Design the bar that clamps a rubber curtain to the low cross member of a field sprayer, and takes the knocks from clods and stalks in front of it.

- Datum: the middle of the cross member's face, which is 76.2 mm high.
- The face has tapped M6 holes on its centre line at 0, ±380 and ±760 mm, in a 6.35 mm wall.
- The curtain is 3 mm thick. Its top edge is 30 mm above the holes, and it weighs about 2 kg. Bumps reach 3 g.
- The bar must press the curtain evenly between the screws.
- The next bars to left and right begin 897 mm from the middle, their end plugs included. The same plugs, with heads 3 mm thick, close this bar's ends.
- No screw head may stand proud where crop brushes past.
- It stays in wet crop and spray all season. Two per machine, 500 a year.

A flat strip would bow between screws 380 mm apart and let the rubber gape. A 31.75 mm square tube with a 2 mm wall stays straight, and it stands forward as a bumper. I take it in bare 6063-T6, so scratches from stalks do not rust.

It is sawn to 1,680 mm, which with its plugs ends it 54 mm short of the next bars and leaves 80 mm of tube beyond the last screws.

Each of the five positions has a 6.6 mm hole through the inner wall and a 12 mm hole in the outer one. The screw's 10.5 mm head passes inside and clamps only the inner wall, so the tube is not crushed and nothing catches the crop. With 2 mm of wall and 3 mm of rubber, an M6 x 12 screw still fills the cross member's thread.

Rain and spray enter by the 12 mm holes, and without a drain they would stand up to 8 mm deep between the plugs, about a third of a litre. An 8 mm hole 40 mm from each end lets them out. It goes through the lower and the upper wall, because the bar can be screwed on either way up and must drain both ways.

The part in CadQuery (millimetres):

```python
"""Centre rail. The origin is the middle of the tube, 18.9 mm in front of the cross member's face; x runs along the bar, -y faces the crop and z is up."""

import cadquery as cq

GUARD_RAIL = (31.75, 31.75, 2)
CLEAR = {3: 3.4, 4: 4.5, 5: 5.5, 6: 6.6, 8: 9, 10: 11, 12: 13.5, 14: 15.5, 16: 17}  # clearance holes by thread
CENTRE_RAIL, CENTRE_RAIL_BOLTS = 1680, (-760, -380, 0, 380, 760)


def hollow(size, length):
    """A hollow section about the origin, along x."""
    w, h, wall = size
    outer = cq.Workplane("XY").box(length, w, h).edges("|X").fillet(1.5 * wall)
    inner = cq.Workplane("XY").box(length, w - 2 * wall, h - 2 * wall).edges("|X").fillet(0.5 * wall)
    return outer.cut(inner)


length = CENTRE_RAIL
bolts = CENTRE_RAIL_BOLTS

rail = (
    hollow(GUARD_RAIL, length)
    .faces("<Y")
    .workplane(origin=(0, 0, 0))
    .pushPoints([(x, 0) for x in bolts])
    .cboreHole(CLEAR[6], 12, 4)  # the screws' heads pass the outer wall
    .faces(">Z")
    .workplane(origin=(0, 0, 0))
    .pushPoints([(s * (length / 2 - 40), 0) for s in (-1, 1)])
    .hole(8)  # drains, in both walls so that either may lie below
)

result = rail
```
